Piston for a 20 mm air cylinder with a rod out of each end.
- Datum: the cylinder's rear floor; forward is positive. The front limit is at 24.5, and the travel is 5.7 mm.
- Rods: two alike, 7.96 mm across, with M4 threads in their ends. An M4 x 25 stud pulls them together through the piston with 2.5 kN. They must stay in line and seal between the chambers.
- Bending at the joint: 1.6 N m steady, 6.5 N m in a hard landing. Thrust: up to 277 N.
- Seal: two-way ring, 20 x 14 x 2.25.
- Spring: 14.8 mm inside, 18 mm outside, solid at 9.6 mm. Its front seat is at 28, and it must be 20.5 mm long with the piston drawn in.
- The piston with its rods must also work turned end for end, with the spring behind it.
- Rear air hole: 1 mm, centred at 1.
- 1,500 a year.

Turning the group round decides the shape. The piston is 18 mm long, which leaves 0.8 mm spare beyond the travel, and its 6 mm web lies exactly midway, so the rods stand in the same places either way.

Each rod sits in a socket 7.98 mm across and 6 mm deep. The 0.02 mm gap takes retaining compound, which helps carry hard landings, and the web is tapped M4, so the locked stud closes the way between the chambers. The preload presses on a ring of 26 mm², about 96 MPa, which 7075-T6 carries easily.

An 11 mm hub, 14.2 mm across, centres the spring and sets its length. Turned round, it leaves the spring 11.5 mm, still clear of solid.

The disc is 19.8 mm across, so the seal touches the bore and the metal doesn't. Behind it a 16 mm boss leaves the rear air hole open when the piston is drawn in. It is all turned from bar.

The model, in FreeCAD:

```python
"""Piston. z = 0 is the end of the hub that guides the spring."""

import FreeCAD as App
import Part
from FreeCAD import Vector

BORE = 20
M4 = (4, 0.7)
EDGE_BREAK = 0.3
ROD_SEAT_D, ROD_PLAY = 8, 0.04
ROD_D = ROD_SEAT_D - ROD_PLAY
ROD_SOCKET_D = ROD_D + 0.02  # the piston's sockets, with a gap for retaining compound
SEAL_GROOVE_WIDTH = 2.5
PISTON_SEAL_ROOT = 14
SPRING_GUIDE_D = 14.2
PISTON_D, PISTON_LENGTH, PISTON_WEB = BORE - 0.2, 18, 6
HUB_LENGTH, PISTON_LAND, BOSS_D = 11, 1.5, 16
PISTON_GROOVE = HUB_LENGTH + PISTON_LAND
DISC_END = PISTON_GROOVE + SEAL_GROOVE_WIDTH + PISTON_LAND
ROD_SOCKET = (PISTON_LENGTH - PISTON_WEB) / 2


def half_section(points):
    """Half section of a round piece about z, from (radius, z) corners."""
    corners = [Vector(radius, 0, z) for radius, z in points]
    return Part.Face(Part.makePolygon(corners + corners[:1]))


def rims(part, radius, position):
    """The circular edges of that radius at that height along z."""
    return [e for e in part.Edges
            if isinstance(e.Curve, Part.Circle)
            and abs(e.Curve.Center.z - position) < 0.001
            and abs(e.Curve.Radius - radius) < 0.001]


piston = half_section([(0, 0), (SPRING_GUIDE_D / 2, 0), (SPRING_GUIDE_D / 2, HUB_LENGTH), (PISTON_D / 2, HUB_LENGTH),
                       (PISTON_D / 2, DISC_END), (BOSS_D / 2, DISC_END), (BOSS_D / 2, PISTON_LENGTH),
                       (0, PISTON_LENGTH)]).revolve(Vector(0, 0, 0), Vector(0, 0, 1), 360)
piston = piston.makeChamfer(EDGE_BREAK, rims(piston, SPRING_GUIDE_D / 2, 0) + rims(piston, PISTON_D / 2, HUB_LENGTH)
                            + rims(piston, PISTON_D / 2, DISC_END) + rims(piston, BOSS_D / 2, PISTON_LENGTH))

groove_end = PISTON_GROOVE + SEAL_GROOVE_WIDTH
groove_outside = PISTON_SEAL_ROOT / 2 + BORE / 2
groove = half_section([(PISTON_SEAL_ROOT / 2, PISTON_GROOVE), (groove_outside, PISTON_GROOVE),
                       (groove_outside, groove_end), (PISTON_SEAL_ROOT / 2, groove_end)])
piston = piston.cut(groove.revolve(Vector(0, 0, 0), Vector(0, 0, 1), 360))

for end, direction in ((PISTON_LENGTH, Vector(0, 0, -1)), (0, Vector(0, 0, 1))):
    piston = piston.cut(Part.makeCylinder(ROD_SOCKET_D / 2, ROD_SOCKET, Vector(0, 0, end), direction))
    piston = piston.cut(Part.makeCylinder(M4[0] / 2, PISTON_LENGTH / 2, Vector(0, 0, end), direction))
piston = piston.makeChamfer(EDGE_BREAK, rims(piston, ROD_SOCKET_D / 2, 0) + rims(piston, ROD_SOCKET_D / 2, PISTON_LENGTH)
                            + rims(piston, M4[0] / 2, ROD_SOCKET) + rims(piston, M4[0] / 2, ROD_SOCKET + PISTON_WEB))

result = piston
Part.show(result)
```
